Please design the magnetic half that closes a wound bobbin against a plain ETD 44 half. We need 500,000 a year, one per set.

Measure from the bobbin's axis and the plane where the halves touch. The bobbin has a 15.4 mm round bore, round flanges 32.2 mm across, and reaches 16.0 mm from the plane; its end edges are chamfered 0.5 mm. The plain half has three level legs and a 44.0 x 14.8 mm outline. Clips seat 22.3 mm from the plane and press 30 N on each side, 19 mm from the axis.

The set must give 400 to 520 nH per turn squared and store 2 mJ at 100 °C. It runs at 25 to 150 kHz. This half may lose at most 2 W at 25 kHz, 0.2 T and 100 °C, and weigh at most 50 g. The bobbin insulates it.

Storing 2 mJ takes an air gap, and the plain half has none to offer. I end the centre leg 0.5 mm below the outer legs, for an estimated 438 nH. The outer legs touch the plain half and carry the clip force straight through.

Manganese-zinc ferrite suits the frequency and comes to 45 g. It is dry-pressed along the legs and fired; then the back and leg ends are ground, because uneven shrinkage between the legs would upset a pressed gap.

The 14.8 mm centre leg and 33.3 mm window leave the bobbin play for firing scatter. Centre leg, paired outer legs and twice the 5.8 mm back each have about 171 mm², so the flux density stays even.

Vee notches beside the centre leg spare the punch a feather edge. Above them the die seam steps 0.05 mm inward, clear of the bore. Flats square off the outer legs' tips, and R 0.5 fillets at the roots resist cracking.

The model, in build123d:

```python
"""Core half. Z = 0 is the underside; the halves touch at Z = 22.3, and the bobbin's axis is the Z axis."""

from math import cos, radians, sin
from build123d import *

LENGTH = 44.0
DEPTH = 14.8
HEIGHT = 22.3      # underside to the mating faces
BACK = 5.8         # underside to the window floors
LEG_D = 14.8       # IEC 61185 ETD 44 centre leg, for a bobbin bore of 15.4
WINDOW_D = 33.3    # IEC 61185 ETD 44 window, for bobbin flanges under 32.5
LAND_SPAN = 31.6   # between the flats that blunt the outer legs' tips
GAP = 0.5
CORNER_R = 0.5     # upright corners
ROOT_R = 0.5       # legs to window floors
NOTCH_ANGLE = 28   # about the centre leg, from its front to the root of each relief notch
NOTCH_R = 0.2      # in the root of each notch
SEAM_STEP = 0.05   # the die's wall lies inside the centre leg's round: a hairline seam above each notch, its height
NOTCH_X = LEG_D / 2 * sin(radians(NOTCH_ANGLE))
NOTCH_Y = LEG_D / 2 * cos(radians(NOTCH_ANGLE))

# The die's outline: at the front, 45 degree notches part the back from the centre leg's round.
with BuildSketch() as outline:
    Rectangle(LENGTH, DEPTH)
    with Locations((0, -DEPTH / 2)):
        RegularPolygon(NOTCH_X + DEPTH / 2 - NOTCH_Y, 4, mode=Mode.SUBTRACT)
    fillet(outline.vertices(), CORNER_R)
    Circle(LEG_D / 2 - SEAM_STEP)
    fillet(outline.vertices().sort_by_distance((0, 0, 0))[:2], NOTCH_R)

with BuildPart() as core:
    # Back, with a margin for the root fillets that is cut off below; flat underside
    with BuildSketch():
        Rectangle(LENGTH + 4 * ROOT_R, DEPTH + 4 * ROOT_R)
    extrude(amount=BACK)

    # Outer legs, hollowed to the round of the coil
    with BuildSketch(Plane.XY.offset(BACK)) as legs:
        Rectangle(LENGTH, DEPTH)
        Circle(WINDOW_D / 2, mode=Mode.SUBTRACT)
        Rectangle(LAND_SPAN, DEPTH, mode=Mode.SUBTRACT)
        rows = legs.vertices().group_by(Axis.Y)
        fillet(rows[0] + rows[-1], CORNER_R)
    extrude(amount=HEIGHT - BACK)

    # Centre leg
    with BuildSketch(Plane.XY.offset(BACK)):
        Circle(LEG_D / 2)
    extrude(amount=HEIGHT - BACK - GAP)

    # Root fillets, then all cut to the die's outline
    floor = core.faces().filter_by(Plane.XY).sort_by(Axis.Z)[1]
    fillet(floor.inner_wires().edges(), ROOT_R)
    extrude(outline.sketch, amount=HEIGHT, mode=Mode.INTERSECT)

    # The rear mirrors the front, with its notches and seams
    split(bisect_by=Plane.XZ)
    mirror(about=Plane.XZ)

result = core.part
```
